Payloads under a survey drone hang from two round rails. The same clamp is used above the rail, where it hangs from a rubber-damped mount, and below it, where it carries a plate.

Needs:
- Grip a 12 mm laminate tube with a 1.5 mm wall, without marking or crushing it, and slide along it when loose.
- End in a flat face 19 mm from the rail's axis, square to the line from that axis, with a central M3 thread. The screws reach in 5 or 6 mm.
- At the damped end this face can rise into a round recess 16 mm across.
- Carry 50 N, the most that one clamp takes of 6 kg in a 3 g landing, in either direction.
- Tighten with one screw from the side.
- Outdoor use; 16,000 a year.

One pinch screw and one fixing thread are all this needs, so it is a slit ring on a stem, milled from flat 6061-T6 bar. The whole part is 8 mm thick and its profile is cut from one side. The four inside corners where the stem and the lugs meet the ring have a 1 mm radius, from a 2 mm cutter, as no milling cutter can leave them sharp. More than 1.3 mm would reach under the pinch screw's head, which sits 0.75 mm from the ring.

The ring is 17 mm outside with a 12.1 mm bore. It closes evenly round the thin tube, and chamfers at both mouths keep the edges from cutting the laminate. The 2.5 mm slit lies opposite the stem; a pull on the stem tends to open it, and the pinch screw holds it shut. An M3 screw passes through one lug and threads into the other, with no loose nut.

That screw is set to 0.3 N m, which the model below notes for the drawing. The slit never closes on the tube, so nothing else limits the squeeze. At an M3 screw's usual 1.2 N m, about 2000 N, the 2.75 mm lug under the head would see some 690 MPa, far past the alloy's yield of 276, and the tube's wall about 250 MPa. At 0.3 N m, about 500 N, these fall to some 170 and 60 MPa, and friction still holds over 300 N along the rail. Threadlocker keeps so lightly set a screw from shaking loose; whoever moves the clamp needs a fresh drop of it and a torque driver.

The stem is 8 x 8 mm, 11.3 across its corners, and so enters the 16 mm recess freely. Its thread is 9 mm deep, more than either screw reaches. At 50 N the stem is hardly stressed; its size comes from the thread.

The model, in CadQuery:

```python
"""Rail clamp."""

from math import hypot

import cadquery as cq

M3_CLEAR = 3.4
TAP_DEPTH = 9
MOUTH = 0.6
BOND = 0.1
CLAMP_T = 8
SLIT = 2.5
RAIL_D = 12
CLAMP_STEM = 19
CORNER_R = 1  # left by a 2 mm cutter; over 1.3 would reach under the pinch screw's head


def slit_ring(body, d):
    lug_x = -d / 2 - 9
    lugs = (
        cq.Workplane("XY")
        .box(-lug_x, 10, CLAMP_T, centered=(False, False, True))
        .translate((lug_x, -6, 0))
        .edges("|Z and <X")
        .fillet(1)
    )
    ring = cq.Workplane("XY").circle((d + 5) / 2).extrude(CLAMP_T / 2, both=True)
    bore_d = d + BOND
    body = (
        body.union(ring)
        .union(lugs)
        .faces(">Z")
        .workplane(origin=(0, 0, 0))
        .hole(bore_d)
        .edges("%CIRCLE")
        .filter(lambda e: abs(e.radius() - bore_d / 2) < 0.01)
        .chamfer(MOUTH)
    )
    slit = (
        cq.Workplane("XY")
        .box(d + 10, SLIT, 2 * CLAMP_T, centered=(False, True, True))
        .translate((-d - 10, 0, 0))
    )

    # Where the screw of a slit ring on a tube of this diameter bears.
    pinch_screw = cq.Workplane("XZ", origin=(-d / 2 - 5, 4, 0))
    clearance = pinch_screw.circle(M3_CLEAR / 2).extrude(4)
    thread = pinch_screw.workplane(offset=4).circle(3 / 2).extrude(6, combine=False)
    return body.cut(slit).cut(clearance).cut(thread)


stem = cq.Workplane("XY").box(CLAMP_STEM, 8, CLAMP_T, centered=(False, True, True))
part = slit_ring(stem, RAIL_D)  # for the drawing: set the pinch screw to 0.3 N m, with threadlocker; the slit never closes to limit it
part = (
    part.edges("|Z")
    .filter(lambda e: abs(hypot(e.Center().x, e.Center().y) - (RAIL_D + 5) / 2) < 0.01)
    .fillet(CORNER_R)  # where the stem and the lugs meet the ring
)

result = part.faces(">X").workplane(origin=(CLAMP_STEM, 0, 0)).hole(3, TAP_DEPTH)
```
